A tiny planetary drive in a child's electric hand has two sets of planets. One loose, internally toothed ring couples them, and it is to be designed here.

- Each set: three equally spaced planets, 16 teeth, module 0.3, 20°, 3 mm wide, on an orbit of 3.87 mm radius.
- Each set also meshes with an outer ring of 39 teeth and is driven by a sun of 9. The difference between the two rings' teeth must give 70 to 80 to 1 per set.
- The outer rings' facing ends are 5.2 mm apart. Each set's planets reach 1.55 mm into that gap.
- Planet carriers of 11.6 mm diameter turn inside.
- The ring turns in a greased 15 mm bore.
- Torque 0.4 N m in a grip, and 0.6 N m while the motor turns a slipping clutch, in both directions.
- 20 a year.

The tooth count comes first. Three equally spaced planets can mesh with both rings only if the counts differ by a multiple of three. With 42 teeth the ratio is (1 + 39/9) / (1 − 39/42) = 75; with 45 it would fall to 40.

For 42 and 16 teeth the standard centre distance is 3.9 mm. The orbit is 3.87 mm, so a profile shift of −0.09 brings the teeth into mesh.

The ring is 5 mm wide, which leaves 0.1 mm to each neighbour and 1.45 mm of mesh with each set. At 0.6 N m each planet pushes with 0.6 / (3 × 0.0063) = 32 N on that narrow strip. Hence 42CrMo4, turned, hardened and ground. The teeth are wire-cut last, so that hardening can't distort them; a broach wouldn't pay for 20 rings a year. Their spaces narrow to 0.18 mm at the roots, which takes a 0.1 mm wire.

Its outside of 14.93 mm runs with 0.07 mm of play. The teeth's tips lie on 12.2 mm, clear of the carriers, and 0.8 mm of wall remains behind the roots.

The model, in build123d:

```python
"""Middle ring."""

import math
from build123d import *

BASE = (Align.CENTER, Align.CENTER, Align.MIN)
MODULE, PRESSURE_ANGLE, BACKLASH = 0.3, 20, 0.02
OUTER_TEETH = 39
MIDDLE_TEETH = 42
OUTER_SHIFT = 1.88
MIDDLE_SHIFT = -0.09
RING_D = 15
RING_BORE = 12.2
RING_ROOT = 13.3
PLAY = 0.1
STAGE_W = 1.2
STAGE_CARRIER_T = 1
MAIN_W = 3
MAIN_PLATE_T = 0.9
SPLINE_L = 2
GEARS_FROM = 16
STAGES_AT = [GEARS_FROM + PLAY + k * (STAGE_W + STAGE_CARRIER_T + 2 * PLAY) for k in range(3)]
CAGE_L = MAIN_W + 2 * (MAIN_PLATE_T + PLAY)
CAGES_AT = [STAGES_AT[2], STAGES_AT[2] + CAGE_L + PLAY]
GEARS_TO = CAGES_AT[1] + CAGE_L + PLAY
FORCE_RING = (GEARS_FROM - SPLINE_L, CAGES_AT[0] + (CAGE_L - PLAY) / 2)
MIDDLE_RING = (FORCE_RING[1] + PLAY, CAGES_AT[1] + (CAGE_L - PLAY) / 2)
FAST_RING = (MIDDLE_RING[1] + PLAY, GEARS_TO - 2 * PLAY)  # the force and fast rings are the two outer rings


def polar(r, angle, centre=(0, 0)):
    return centre[0] + r * math.cos(math.radians(angle)), centre[1] + r * math.sin(math.radians(angle))


def flank(module, teeth, shift, root, tip, backlash):
    """Radius and half angle of an involute tooth at its root, start, middle and tip."""
    alpha = math.radians(PRESSURE_ANGLE)
    base, involute = module * teeth / 2 * math.cos(alpha), lambda a: math.tan(a) - a
    half = lambda r: math.degrees((math.pi / 2 + 2 * shift * math.tan(alpha) - backlash / module) / teeth + involute(alpha) - involute(math.acos(min(base / r, 1))))
    start = max(base, root / 2)
    return [(r, half(r)) for r in (root / 2, start, (start + tip / 2) / 2, tip / 2)]


def gear(module, teeth, shift=0, root=None, tip=None, backlash=BACKLASH):
    """An involute gear's outline, a tooth on the x axis."""
    foot, start, middle, crest = flank(module, teeth, shift, root or module * (teeth - 2.5 + 2 * shift), tip or module * (teeth + 2 + 2 * shift), backlash)
    edges, step = [], 360 / teeth
    for k in range(teeth):
        at = lambda spot, side: polar(spot[0], k * step + side * spot[1])
        if start[0] > foot[0]:
            edges += [Edge.make_line(at(foot, side), at(start, side)) for side in (-1, 1)]
        edges += [Edge.make_three_point_arc(at(start, side), at(middle, side), at(crest, side)) for side in (-1, 1)]
        edges += [Edge.make_three_point_arc(at(crest, -1), at(crest, 0), at(crest, 1)),
                  Edge.make_three_point_arc(at(foot, 1), polar(foot[0], (k + 0.5) * step), polar(foot[0], (k + 1) * step - foot[1]))]
    face = Face(Wire(edges))
    return face if face.normal_at().Z > 0 else -face


def ring_bore(teeth, shift):
    return gear(MODULE, teeth, shift, RING_BORE, RING_ROOT, -BACKLASH)


RINGS = {"force": (FORCE_RING, OUTER_TEETH, OUTER_SHIFT), "middle": (MIDDLE_RING, MIDDLE_TEETH, MIDDLE_SHIFT), "fast": (FAST_RING, OUTER_TEETH, OUTER_SHIFT)}
RING_OUTSIDE = RING_D - 0.07
name = "middle"

(start, end), teeth, shift = RINGS[name]
with BuildPart() as ring:
    Cylinder(RING_OUTSIDE / 2, end - start, align=BASE)
    chamfer(ring.edges().group_by(Axis.Z)[-1], 0.2)
    extrude(ring_bore(teeth, shift), end - start, mode=Mode.SUBTRACT)

result = ring.part
```
